- Frame of a 0 to 6 bar dial gauge: joins it to the port, leads pressure to its measuring tube and carries all else.
- Datum: spindle axis and the case's seat, z = 0; x right, y up, z forward.
- Port: 1/4 NPT. Stem no further back than z = -32.
- Spanner: 14 mm, 6 thick; screw heads reach back to z = -3.1.
- Case: back with a 14.6 mm square opening, to be covered; M3 x 5 screws at (±4.5, -14) and (0, 11.5).
- Movement: seat at z = 6.5; M1.6 x 4 screws at (-4.5, 5.5) and (4.5, -5.5). Between x = -8 and 8, moving parts reach down to y = -11.2.
- Dial: seat at z = 16.5; M1.6 x 4 screws at (±4.5, -14).
- Tube: flat oval, 10 x 2.2, soldered in; end at (-2.95, -19.27), centre z = 7, leaving at 160° from x.
- Case bore: radius 27.8; its back bends up into it with an inside radius of 2.5, so the seat is flat only out to radius 25.3.
- Fault pressure 7 bar; air or water. Keep it light.
- 200,000 a year.

Stem, seats and tube root point in different directions, so a hot brass forging (CW617N) saves most of the cutting. From solid it would start at 223 g. It is forged on its side with 3° of draft.

The body is 16 wide and covers the case's opening by 0.7 a side. The square is 10.5 long, which leaves 7.4 of flat above the screw heads. The leg starts at y = -11.8, clear of the moving parts, and rises to 16.5 for the dial. Below y = -17 it drops to 13.5, still 1.4 above the tube's pocket, and saves 3 g.

Pressure takes three straight drillings: a 7 mm inlet, which also saves 8 g against a 2.5 mm one, a 2.5 mm cross drilling from the leg's end, and a 1.6 mm feed. The cross drilling's mouth is widened to 3 for a plug 2 long, which ends short of the feed.

The tube's pocket is 5.4 deep with 0.05 a side, so that it aims the tube.

The model, in FreeCAD:

```python
"""Socket. The gauge's only frame: stem and square behind the case, and inside it a seat for the movement and a leg for tube and dial."""

from math import cos, radians, sin, tan
import FreeCAD as App
import Part
from FreeCAD import Vector

SCREWS = [(-4.5, -14), (4.5, -14)]
NPT_D = 13.72
NPT_END_D = 13.25
NPT_TAPER = 1 / 16
STEM_L = 15.5
STEM_CHAMFER = 1.2
SQUARE, SQUARE_L, SQUARE_R, SQUARE_CHAMFER = 14, 10.5, 1, 30  # for a 14 mm spanner, above the heads of the case's screws
BODY_W, BODY_TOP, BODY_BOTTOM, BODY_R, FORGE_DRAFT = 16, 14.5, -24.5, 1.5, 3
PAD_Z, LEG_Y, LEG_Z = 6.5, -11.8, 16.5  # the movement's seat, and the leg that carries the dial
STEP_Y, STEP_Z = -17, 13.5  # below the dial's seat the leg is only as deep as the tube needs
INLET_D, CROSS_D, FEED_D, PASSAGE_Z = 7, 2.5, 1.6, 3.5  # drillings from the inlet to the tube
PLUG_D, PLUG_L = 3, 2  # shuts the mouth of the cross drilling
MOUNTS = [(-4.5, 5.5), (4.5, -5.5)]  # the movement's screws
CASE_SCREWS = [*SCREWS, (0, 11.5)]  # on both sides of the stem, so that a push on the window can't peel the back off
TAPS = {1.6: (0.35, 4.2, 5), 3: (0.5, 5.5, 7)}  # pitch, depth tapped, depth drilled
TUBE_W = 10
TUBE_T = 2.2
TUBE_Z = 7
ROOT_L, ROOT_PLAY = 4.5, 0.05  # the root stands in a deep, close pocket, which aims the tube
COIL_CENTRE = Vector(0, 2, 0)
COIL_R = 21
COIL_START = 250
UP, DOWN = Vector(0, 0, 1), Vector(0, 0, -1)


def polar(radius, angle):
    return Vector(radius * cos(radians(angle)), radius * sin(radians(angle)), 0)


DRILL_POINT = 0.5 / tan(radians(70))  # of a 140 degree drill, in diameters
STEM_END = -SQUARE_L - STEM_L
INLET_L = PASSAGE_Z + 0.5 - STEM_END
ROOT = COIL_CENTRE + polar(COIL_R, COIL_START) + polar(ROOT_L, COIL_START + 90)
FEED_L = -ROOT.x / cos(radians(COIL_START + 90))


def drilling(d, depth, start, direction):
    """What a twist drill takes out."""
    point = Part.makeCone(d / 2, 0, DRILL_POINT * d, start + direction * depth, direction)
    return Part.makeCylinder(d / 2, depth, start, direction).fuse(point)


def tapping(d, start, direction):
    pitch, tapped, drilled = TAPS[d]
    return drilling(d - pitch, drilled, start, direction).fuse(Part.makeCylinder(d / 2, tapped, start, direction))


def polygon_face(points):
    return Part.Face(Part.makePolygon([*points, points[0]]))


def upright_edges(shape):
    return [e for e in shape.Edges if e.BoundBox.ZLength > 1]


def body_outline():
    """The forged body seen from the front; its ends have draft from the parting at x = 0."""
    x, lean = BODY_W / 2, BODY_W / 2 * tan(radians(FORGE_DRAFT))
    points = [(0, BODY_BOTTOM), (x, BODY_BOTTOM + lean), (x, BODY_TOP - lean),
              (0, BODY_TOP), (-x, BODY_TOP - lean), (-x, BODY_BOTTOM + lean)]
    return polygon_face([Vector(px, py, 0) for px, py in points])


def stem_profile():
    """(radius, z) of the turned stem, from its end to beyond the corners of the square."""
    land, corner = SQUARE / 2 + 0.3, BODY_W * 0.75
    return [(NPT_END_D / 2 - STEM_CHAMFER, STEM_END), ((NPT_END_D + STEM_CHAMFER * NPT_TAPER) / 2, STEM_END + STEM_CHAMFER),
            (NPT_D / 2, STEM_END + (NPT_D - NPT_END_D) / NPT_TAPER), (NPT_D / 2, -SQUARE_L), (land, -SQUARE_L),
            (corner, -SQUARE_L + (corner - land) * tan(radians(SQUARE_CHAMFER)))]


profile = [(0, STEM_END), *stem_profile(), (stem_profile()[-1][0], 0), (0, 0)]
turned = polygon_face([Vector(r, 0, z) for r, z in profile]).revolve(Vector(0, 0, 0), UP, 360)
stem = Part.makeBox(SQUARE, SQUARE, -STEM_END, Vector(-SQUARE / 2, -SQUARE / 2, STEM_END))
stem = stem.makeFillet(SQUARE_R, upright_edges(stem)).common(turned)

# Pad, leg and step seen from the side, running out past both ends of the body
outline = [(BODY_BOTTOM - 1, 0), (BODY_BOTTOM - 1, STEP_Z), (STEP_Y, STEP_Z), (STEP_Y, LEG_Z),
           (LEG_Y, LEG_Z), (LEG_Y, PAD_Z), (BODY_TOP + 1, PAD_Z), (BODY_TOP + 1, 0)]
side = polygon_face([Vector(-BODY_W, y, z) for y, z in outline]).extrude(Vector(2 * BODY_W, 0, 0))
body = body_outline().extrude(Vector(0, 0, LEG_Z))
corners = [e for e in upright_edges(body) if abs(e.CenterOfMass.x) > 1]
body = body.makeFillet(BODY_R, corners).common(side)
socket = body.fuse(stem)

# The tube's pocket, and the three drillings that lead to it
pocket_r = TUBE_T / 2 + ROOT_PLAY
across = polar(pocket_r, COIL_START)
low = ROOT + Vector(0, 0, TUBE_Z - (TUBE_W - TUBE_T) / 2)
high = ROOT + Vector(0, 0, TUBE_Z + (TUBE_W - TUBE_T) / 2)
slot = Part.Wire([
    Part.LineSegment(low + across, high + across).toShape(),
    Part.Arc(high + across, high + UP * pocket_r, high - across).toShape(),
    Part.LineSegment(high - across, low - across).toShape(),
    Part.Arc(low - across, low + DOWN * pocket_r, low + across).toShape(),
])
pocket = Part.Face(slot).extrude(polar(2 * ROOT_L, COIL_START - 90))
feed = drilling(FEED_D, FEED_L, Vector(ROOT.x, ROOT.y, PASSAGE_Z), polar(1, COIL_START + 90))
mouth = Vector(0, BODY_BOTTOM, PASSAGE_Z)
cross = drilling(CROSS_D, -BODY_BOTTOM, mouth, Vector(0, 1, 0)).fuse(
    Part.makeCylinder(PLUG_D / 2, PLUG_L, mouth, Vector(0, 1, 0))
)
inlet = drilling(INLET_D, INLET_L, Vector(0, 0, STEM_END), UP)
socket = socket.cut(pocket).cut(feed).cut(cross).cut(inlet)

for at in [(*at, LEG_Z) for at in SCREWS] + [(*at, PAD_Z) for at in MOUNTS]:
    socket = socket.cut(tapping(1.6, Vector(*at), DOWN))
for x, y in CASE_SCREWS:
    socket = socket.cut(tapping(3, Vector(x, y, 0), UP))

result = socket.removeSplitter()
Part.show(result)
```
